Behind each large joint of a robot arm, two wire bundles must be held still before one of them enters the turning centre of the joint. Datum: centre of the circuit board there, on its outer face; z away from the board, in mm.

- M3 screws hold the board at (16.3, ±28.1); the part may share them.
- Bundles are 5.6 thick and run along x. They are tied at (16, 0) and (16, 8), with their middles at z 27.
- A ring 34 across turns up to z 4, and a tube mouth 20 across up to z 7.5. The way into the mouth stays open.
- Plugs stand on the board round the centre.
- The twisting bundle pulls with up to 3 N.
- Nothing may conduct or chafe.
- 300 a year.

The ties must hang over the middle of the board, while the only firm points are two screws near its edge. An arch joins them: two legs, 4 mm square, with a 4 mm thick beam from z 20 to 24. Turning ring and plugs stay free beneath it, and the beam is bent aside so that wires can dive into the tube.

Two fingers, 3 mm wide and 8 mm apart, stand out from the beam. A bundle lies on each with its middle at z 27, and a cable tie goes round both.

The twisting bundle lies only 0.2 mm above the beam and turns down over its inner edge into the tube. A sharp edge would chafe it there, so the upper edges of beam and fingers are rounded to a radius of 1 mm.

The weakest place is where a leg joins its 2 mm foot. With 3 N at 27 mm height, shared by two legs, the bending stress there is about 15 MPa, well within PA12.

The part has overhangs in two directions and weighs little. At 300 a year I print it in nylon powder, which needs no tool or supports and insulates.

The part in OpenSCAD (millimetres):

```openscad
// Large cable guide.

$fn = 96;
eps = 0.01;

post_circle = 65;
plug_r = 27;
bundle = 5.6;

GUIDE_T = 2;
TIE_H = 27;  // both harnesses are tied this high over the board, and this far apart
TIE_PITCH = 8;
CLEAR = 3.4;  // for M3

tie_x = plug_r / 2 + 2.5;

foot_x = post_circle / 2 * cos(60);
foot_y = post_circle / 2 * sin(60);
leg_x = foot_x - 5.5;
leg_y = foot_y + 1;
bar_x = tie_x - 4;
top = TIE_H - bundle / 2 - 0.2;

arch_t = 4;
finger_t = 2.4;
finger_w = 3;
finger_end = tie_x + 2.5;
edge_r = 1;

outer = [
    [bar_x + 1.5, 11], [leg_x + 2, 14.5], [leg_x + 2, leg_y + 2],
    [leg_x - 2, leg_y + 2], [leg_x - 2, 13], [bar_x - 1.5, 9]
];

// The arch seen from above, counterclockwise, with its two fingers
outline = concat(
    outer,
    [for (i = [len(outer) - 1 : -1 : 0]) [outer[i].x, -outer[i].y]],
    [for (y = [0, TIE_PITCH]) each [
        [bar_x + 1.5, y - finger_w / 2], [finger_end, y - finger_w / 2],
        [finger_end, y + finger_w / 2], [bar_x + 1.5, y + finger_w / 2]
    ]]
);

// Inward normal of the edge from a to b
function normal(a, b) = [a.y - b.y, b.x - a.x] / norm(b - a);

// Counterclockwise outline moved inward by d, with sharp corners
function inset(points, d) = let (n = len(points)) [
    for (i = [0 : n - 1])
        let (
            m1 = normal(points[(i + n - 1) % n], points[i]),
            m2 = normal(points[i], points[(i + 1) % n])
        )
        points[i] + d * (m1 + m2) / (1 + m1 * m2)
];

// A plate with all its upper edges rounded
module rounded_plate(points, h, r) {
    n = len(points);
    steps = ceil($fn / 4);
    levels = concat(
        [[0, 0]],
        [for (k = [0 : steps]) let (a = 90 * k / steps)
            [r * (1 - cos(a)), h - r + r * sin(a)]]
    );
    last = len(levels) - 1;
    polyhedron(
        points = [for (l = levels) for (p = inset(points, l[0])) [p.x, p.y, l[1]]],
        faces = concat(
            [[for (i = [0 : n - 1]) i]],
            [[for (i = [n - 1 : -1 : 0]) last * n + i]],
            [for (k = [0 : last - 1]) for (i = [0 : n - 1]) let (j = (i + 1) % n)
                [k * n + i, (k + 1) * n + i, (k + 1) * n + j, k * n + j]]
        ),
        convexity = 6
    );
}

module arch() {
    difference() {
        // the twisting bundle turns down over the inner edge
        translate([0, 0, top - arch_t])
            rounded_plate(outline, arch_t, edge_r);
        // the fingers are thinner than the arch
        for (y = [0, TIE_PITCH])
            translate([bar_x + 1.5, y - finger_w / 2 - eps, top - arch_t - eps])
                cube([finger_end - bar_x - 1.5 + eps, finger_w + 2 * eps, arch_t - finger_t + eps]);
    }
}

module leg(side) {
    translate([leg_x - 2, side * leg_y - 2, 0])
        cube([4, 4, top - arch_t / 2]);
    translate([foot_x, side * foot_y, 0])
        cylinder(r = 3.5, h = GUIDE_T);
    translate([leg_x, side * leg_y - 2, 0])
        cube([foot_x - leg_x, 4, GUIDE_T]);
}

// An arch over the board, with a finger for the tie of each harness.
module cable_guide() {
    difference() {
        union() {
            arch();
            for (side = [-1, 1])
                leg(side);
        }
        for (side = [-1, 1])
            translate([foot_x, side * foot_y, -eps])
                cylinder(d = CLEAR, h = GUIDE_T + 2 * eps);
    }
}

cable_guide();
```
